Design the wall of a half cell for a 50-cell electrolyser; 2,000 a year, from one tool for both halves. Two, face to face, fill 5.0 mm between metal plates of 200 x 360 mm and fix that distance under 71 kN.

From the centre, x across, z up:
- Electrodes: 157 x 187 mm.
- Separator: 172 x 202 x 0.5 mm, between the two frames. Its seal has beads 2 and 2.6 mm high, 3 and 9.5 mm outside a 160 x 190 mm window.
- Manifolds: 24 mm, at x ±65, z ±153, with O-rings 28 x 2 through 0.6 mm plates.
- Guide bars: 8 mm, at (-65, ±125), (65, -125), (82, 125).
- Other seals: beads 2.2 wide, 2 high.

Each half cell uses the two manifolds on one side, 80 ml/min of potassium hydroxide at 60 °C. The lye path must be long and thin, since 110 V across the stack drives stray current through it. Leaks between the gases' passages must show outside.

Polysulfone stays stiff in hot lye, and channels on both faces at 2,000 a year call for injection moulding. Each frame is 2.5 mm thick, with 1° draft.

One tool serves both halves because a frame turned about its upright axis is the opposite half. It therefore has six bar holes for four bars, and a key tab off centre.

The window has a rebate 1 mm deep and 11.5 mm wide for separator and seal, with a kerb to centre the separator. Two rebates give the 2.6 mm bead 23% squeeze. The other seals' 2 mm beads lie in grooves 3 x 1.5 mm: 25%.

From each manifold on one side a channel, 4 x 1.5 mm, folds through five rows, 194 mm in all, to hold down stray current. The facing frame covers it and takes the lye through a 3.5 mm riser to a gallery on the plate's side. Ten slots, 0.5 mm deep, feed the window; the far ones are wider to even the flow. A vent 0.3 mm deep between the two gases' seals leads leaks outside.

CAD program (FreeCAD, mm):

```python
"""Flow frame. Walls a half cell and joins it to the two manifolds on the side of its key tab. Turned about the upright, it serves an anode.

It is drawn lying down: the brief's z is y here, and z runs through the thickness.
z = 0 is the face toward the other frame of the cell, whose channels it carries on its right side."""

import math

import FreeCAD as App
import Part
from FreeCAD import Vector

PORT_X, PORT_Z = 65, 153
MANIFOLD_D = 24
ALIGN_X, ALIGN_Z, ALIGN_D = 65, 125, 8.5
KEY_BAR_X = 82  # the upper right bar stands off the pattern: no frame goes on upside down, and a plate only one way
PACK_W, PACK_H, PACK_R = 200, 360, 4
WINDOW_W, WINDOW_H, WINDOW_R = 160, 190, 3
BIPOLAR_T, FRAME_T = 0.6, 2.5
FRAME_DRAFT = 1  # degrees
SEAM_W, SEAM_DEPTH = 1.5, 1  # the groove round a cell, where its two frames meet
DIAPHRAGM_T, DIAPHRAGM_LAP, DIAPHRAGM_PLAY = 0.5, 6, 0.5  # on the floor of the anode frame's rebate
GROOVE_W, GROOVE_DEPTH, GROOVE_WALL, GROOVE_R = 3, 1.5, 1.5, 5
GROOVE_MARGIN = GROOVE_WALL + GROOVE_W / 2  # from a groove's middle to the next hollow
RING_BORE, RING_CORD, RING_FIT, RING_GROOVE_W = 28, 2, 1.5, 3  # O-rings from frame to frame, inside the holes of a bipolar plate
RING_D = RING_BORE + RING_CORD
RING_SEAT_D = RING_D + RING_GROOVE_W
RING_GROOVE_DEPTH = (RING_FIT - BIPOLAR_T) / 2
OUTER_GROOVE_W = 4
KERB_W, KERB_H = 1, 0.5
KERB_AT = DIAPHRAGM_LAP + DIAPHRAGM_PLAY
REBATE_W, REBATE_DEPTH = KERB_AT + KERB_W + OUTER_GROOVE_W, (GROOVE_DEPTH + DIAPHRAGM_T) / 2
CHANNEL_W, CHANNEL_H, CHANNEL_R, CHANNEL_RUNS = 4, 1.5, 3, 5
CHANNEL_MARGIN = CHANNEL_W / 2 + GROOVE_MARGIN  # from a channel's middle to its seal's
CHANNEL_PITCH = 2 * CHANNEL_MARGIN
COLLAR_R = 20  # the seal's way round the manifold, clear of the O-ring on the other face
CHANNEL_INNER_X, CHANNEL_OUTER_X = 11, PORT_X - COLLAR_R - CHANNEL_MARGIN
THROAT_RISE = COLLAR_R - CHANNEL_MARGIN  # a throat leaves the manifold at 45 degrees, half of its height in each frame
THROAT_END = (PORT_X - THROAT_RISE, PORT_Z + THROAT_RISE)
CHANNEL_ROWS = [PORT_Z + THROAT_RISE - i * CHANNEL_PITCH for i in range(CHANNEL_RUNS)]
RISER_Z, RISER_D = CHANNEL_ROWS[-1], 3.5
VENT_W, VENT_DEPTH = 2, 0.3
GALLERY_W, NECK_LOOP = 6, 6
GALLERY_Z = WINDOW_H / 2 + REBATE_W + GROOVE_WALL + GALLERY_W / 2
SLOT_PITCH, SLOT_DEPTH = 16, 0.5
SLOT_WIDTHS = [3.4, 3.4, 3.2, 3, 2.8, 3.2, 3.5, 3.8, 4, 4]
GASKET_X, GASKET_Z = WINDOW_W / 2 + REBATE_W + GROOVE_MARGIN, GALLERY_Z + GALLERY_W / 2 + GROOVE_MARGIN
KEY_X, KEY_W, KEY_H, KEY_R = -15, 6, 10, 1


def row(count, pitch):
    return [(i - (count - 1) / 2) * pitch for i in range(count)]


INLETS = [(-PORT_X, -PORT_Z), (PORT_X, -PORT_Z)]  # catholyte, anolyte
OUTLETS = [(-PORT_X, PORT_Z), (PORT_X, PORT_Z)]  # hydrogen, oxygen
MANIFOLDS = INLETS + OUTLETS
RISERS = [(-CHANNEL_INNER_X, z) for z in (-RISER_Z, RISER_Z)]
ALIGNERS = [(-ALIGN_X, -ALIGN_Z), (-ALIGN_X, ALIGN_Z), (ALIGN_X, -ALIGN_Z), (KEY_BAR_X, ALIGN_Z)]
FRAME_ALIGNERS = sorted({(side * x, z) for x, z in ALIGNERS for side in (-1, 1)})  # a frame also fits turned about the upright


# An outline is a list of corners (x, y, radius), counterclockwise.


def left_of(way):
    return Vector(-way.y, way.x, 0)


def bends(outline):
    """Each corner of an outline with its radius and the directions before and after it."""
    corners = [Vector(x, y, 0) for x, y, _ in outline]
    radii = [radius for _, _, radius in outline]
    ways = [(end - start).normalize() for start, end in zip(corners, corners[1:] + corners[:1])]
    return list(zip(corners, radii, ways[-1:] + ways[:-1], ways))


def inset(outline, amount):
    """An outline drawn in by this much all round."""
    drawn = []
    for corner, radius, before, after in bends(outline):
        moved = corner + left_of(before + after) * (amount / (1 + before.dot(after)))
        if radius:
            radius -= amount * math.copysign(1, before.cross(after).z)
        drawn.append((moved.x, moved.y, radius))
    return drawn


def rounded(outline):
    """The points where lines and arcs meet, each with the angle and the centre of the arc that leaves it."""
    path = []
    for corner, radius, before, after in bends(outline):
        if not radius:
            path.append((corner, 0, None))
            continue
        turn = math.atan2(before.cross(after).z, before.dot(after))
        reach = radius * math.tan(abs(turn) / 2)
        start = corner - before * reach
        if path and path[-1][0].isEqual(start, 1e-6):  # a round end is a single arc
            path.pop()
            first, angle, centre = path.pop()
            path.append((first, angle + math.degrees(turn), centre))
        else:
            path.append((start, math.degrees(turn), start + left_of(before) * math.copysign(radius, turn)))
        path.append((corner + after * reach, 0, None))
    return path


def tapered(outline, height, angle=FRAME_DRAFT):
    """An outline raised from z = 0, or sunk by a negative height, with walls that lean in."""
    rise = Vector(0, 0, height)
    base = rounded(outline)
    far = rounded(inset(outline, abs(height) * math.tan(math.radians(angle))))
    base_edges, far_edges, walls = [], [], []
    for i in range(len(base)):
        a, turn, centre = base[i - 1]
        b = base[i][0]
        c, d = far[i - 1][0] + rise, far[i][0] + rise
        if turn:
            half = App.Rotation(Vector(0, 0, 1), turn / 2)
            base_edges.append(Part.Arc(a, centre + half.multVec(a - centre), b).toShape())
            far_edges.append(Part.Arc(c, centre + half.multVec(c - centre), d).toShape())
            axis = Vector(0, 0, math.copysign(1, turn))
            walls.append(Part.makeLine(a, c).revolve(centre, axis, abs(turn)))
        else:
            base_edges.append(Part.makeLine(a, b))
            far_edges.append(Part.makeLine(c, d))
            walls.append(Part.Face(Part.makePolygon([a, b, d, c, a])))
    ends = [Part.Face(Part.Wire(edges)) for edges in (base_edges, far_edges)]
    return Part.Solid(Part.Shell(ends + walls))


def disc(x, z, diameter, height, angle=FRAME_DRAFT):
    """The same for a circle."""
    lean = abs(height) * math.tan(math.radians(angle))
    return Part.makeCone(diameter / 2, diameter / 2 - lean, abs(height), Vector(x, z, 0), Vector(0, 0, math.copysign(1, height)))


def rectangle(width, height, radius):
    x, y = width / 2, height / 2
    return [(-x, -y, radius), (x, -y, radius), (x, y, radius), (-x, y, radius)]


def top_tab(x, width, height, radius):
    """A small tab on the upper edge of a layer."""
    left, right, foot = x - width / 2, x + width / 2, PACK_H / 2
    return [(right, foot, 0), (right, foot + height, radius), (left, foot + height, radius), (left, foot, 0)]


def round_window(margin):
    """The window's outline, this much larger all round."""
    return rectangle(WINDOW_W + 2 * margin, WINDOW_H + 2 * margin, WINDOW_R + margin)


def layer(outline, height):
    """A tapered layer with its window, manifold holes, risers and holes for the alignment bars."""
    holes = [tapered(round_window(0), height, -FRAME_DRAFT)]
    for places, diameter in ((MANIFOLDS, MANIFOLD_D), (FRAME_ALIGNERS, ALIGN_D), (RISERS, RISER_D)):
        holes += [disc(x, z, diameter, height, -FRAME_DRAFT) for x, z in places]
    return tapered(outline, height).cut(holes)


def band(outline, width, height):
    """A closed band along the edge of an outline."""
    outer, inner = inset(outline, -width / 2), inset(outline, width / 2)
    return tapered(outer, height).cut(tapered(inner, height, -FRAME_DRAFT))


def track(points, width, radius=0):
    """An open band through the points, with round bends and ends."""
    half = width / 2
    points = [Vector(x, y, 0) for x, y in points]
    ways = [(end - start).normalize() for start, end in zip(points, points[1:])]
    radii = [0] + [radius] * (len(points) - 2) + [0]
    points[0] = points[0] - ways[0] * half
    points[-1] = points[-1] + ways[-1] * half
    right, left = [], []
    for point, bend_r, before, after in zip(points, radii, ways[:1] + ways, ways + ways[-1:]):
        aside = left_of(before + after) * (half / (1 + before.dot(after)))
        change = math.copysign(half, before.cross(after).z)
        right.append((point.x - aside.x, point.y - aside.y, abs(bend_r + change)))
        left.append((point.x + aside.x, point.y + aside.y, abs(bend_r - change)))
    return right[1:] + left[::-1] + right[:1]


def both_ends(*solids):
    """What lies above the window, and its mirror image below."""
    return [*solids, *[solid.mirror(Vector(0, 0, 0), Vector(0, 1, 0)) for solid in solids]]


def serpentine():
    """From the upper right throat down to the other frame's riser. Long, narrow and all in plastic, it keeps shunt currents small."""
    points = [THROAT_END]
    for i, (upper, lower) in enumerate(zip(CHANNEL_ROWS, CHANNEL_ROWS[1:])):
        turn = CHANNEL_OUTER_X if i % 2 else CHANNEL_INNER_X
        points += [(turn, upper), (turn, lower)]
    return track([*points, (CHANNEL_INNER_X, RISER_Z)], CHANNEL_W, CHANNEL_R)


def channel_band(width, height):
    """Runs round that manifold and its serpentine, with a finger between each two rows."""
    inner, outer, bottom = CHANNEL_INNER_X - CHANNEL_MARGIN, CHANNEL_OUTER_X + CHANNEL_MARGIN, RISER_Z - CHANNEL_MARGIN
    top, shelf = PORT_Z + COLLAR_R, PORT_Z - COLLAR_R
    first, second, third, fourth = (z - CHANNEL_MARGIN for z in CHANNEL_ROWS[:-1])
    middle = [
        (inner, bottom, GROOVE_R), (outer, bottom, GROOVE_R), (outer, shelf, 0),
        (PORT_X + COLLAR_R, shelf, COLLAR_R), (PORT_X + COLLAR_R, top, COLLAR_R), (inner, top, GROOVE_R),
    ]
    half = width / 2
    left, right = inner + half, outer - half
    left_tip, right_tip = inner + CHANNEL_PITCH - half, outer - CHANNEL_PITCH + half
    bend_r, collar_r = GROOVE_R - half, COLLAR_R - half
    inside = [
        (left, bottom + half, bend_r), (right, bottom + half, bend_r),
        (right, third - half, 0), (left_tip, third - half, half), (left_tip, third + half, half), (right, third + half, 0),
        (right, first - half, bend_r), (left_tip, first - half, half), (left_tip, first + half, half),
        (outer + half, first + half, GROOVE_R + half), (outer + half, shelf + half, 0),
        (PORT_X + collar_r, shelf + half, collar_r), (PORT_X + collar_r, top - half, collar_r), (left, top - half, bend_r),
    ]
    for z in (second, fourth):
        inside += [(left, z + half, 0), (right_tip, z + half, half), (right_tip, z - half, half), (left, z - half, 0)]
    return tapered(inset(middle, -half), height).cut(tapered(inside, height, -FRAME_DRAFT))


def gasket_band(width, height):
    """Runs round the window and its galleries, and loops out round both risers."""
    left, right, top = -CHANNEL_INNER_X - NECK_LOOP, -CHANNEL_INNER_X + NECK_LOOP, RISER_Z + NECK_LOOP
    upper = [(GASKET_X, GASKET_Z), (right, GASKET_Z), (right, top), (left, top), (left, GASKET_Z), (-GASKET_X, GASKET_Z)]
    middle = [(x, z, GROOVE_R) for x, z in upper + [(x, -z) for x, z in reversed(upper)]]
    return band(middle, width, height)


def ring_groove(x, z):
    inner_d = RING_SEAT_D - 2 * RING_GROOVE_W
    return disc(x, z, RING_SEAT_D, -RING_GROOVE_DEPTH).cut(disc(x, z, inner_d, -RING_GROOVE_DEPTH, -FRAME_DRAFT))


pack = rectangle(PACK_W, PACK_H, PACK_R)
plan = pack[:3] + top_tab(KEY_X, KEY_W, KEY_H, KEY_R) + pack[3:]
inside_seam = rectangle(PACK_W - 2 * SEAM_DEPTH, PACK_H - 2 * SEAM_DEPTH, PACK_R - SEAM_DEPTH)
throats = [track([(side * PORT_X, PORT_Z), (side * THROAT_END[0], THROAT_END[1])], CHANNEL_W) for side in (-1, 1)]
vent = track([(0, RISER_Z - CHANNEL_MARGIN), (0, PACK_H / 2)], VENT_W)
slots = row(len(SLOT_WIDTHS), SLOT_PITCH)
neck = track([(-CHANNEL_INNER_X, RISER_Z), (-CHANNEL_INNER_X, GALLERY_Z)], CHANNEL_W)
gallery = track([(slots[0] - GALLERY_W / 2, GALLERY_Z), (slots[-1] + GALLERY_W / 2, GALLERY_Z)], GALLERY_W)
toward_frame = [
    [tapered(round_window(REBATE_W), REBATE_DEPTH)],
    both_ends(*[tapered(throat, CHANNEL_H / 2) for throat in throats]),
    both_ends(tapered(serpentine(), CHANNEL_H)),
    both_ends(channel_band(GROOVE_W, GROOVE_DEPTH)),
    both_ends(tapered(vent, VENT_DEPTH)),
]
toward_plate = [
    both_ends(tapered(neck, -CHANNEL_H)),
    both_ends(tapered(gallery, -CHANNEL_H)),
    [gasket_band(GROOVE_W, -GROOVE_DEPTH)],
    [ring_groove(x, z) for x, z in MANIFOLDS],
]

frame = layer(plan, FRAME_T - SEAM_W / 2).fuse(layer(inside_seam, -SEAM_W / 2)).removeSplitter()
frame = frame.translated(Vector(0, 0, SEAM_W / 2))
for hollows in toward_frame:
    frame = frame.cut(hollows).removeSplitter()
kerb = band(round_window(KERB_AT + KERB_W / 2), KERB_W, -KERB_H)
frame = frame.fuse(kerb.translated(Vector(0, 0, REBATE_DEPTH))).removeSplitter()
for hollows in toward_plate:
    frame = frame.cut([hollow.translated(Vector(0, 0, FRAME_T)) for hollow in hollows]).removeSplitter()
frame = frame.cut([
    Part.makeBox(width, 2 * GALLERY_Z, SLOT_DEPTH, Vector(x - width / 2, -GALLERY_Z, FRAME_T - SLOT_DEPTH))
    for x, width in zip(slots, SLOT_WIDTHS)
])

result = frame.removeSplitter()
Part.show(result)
```
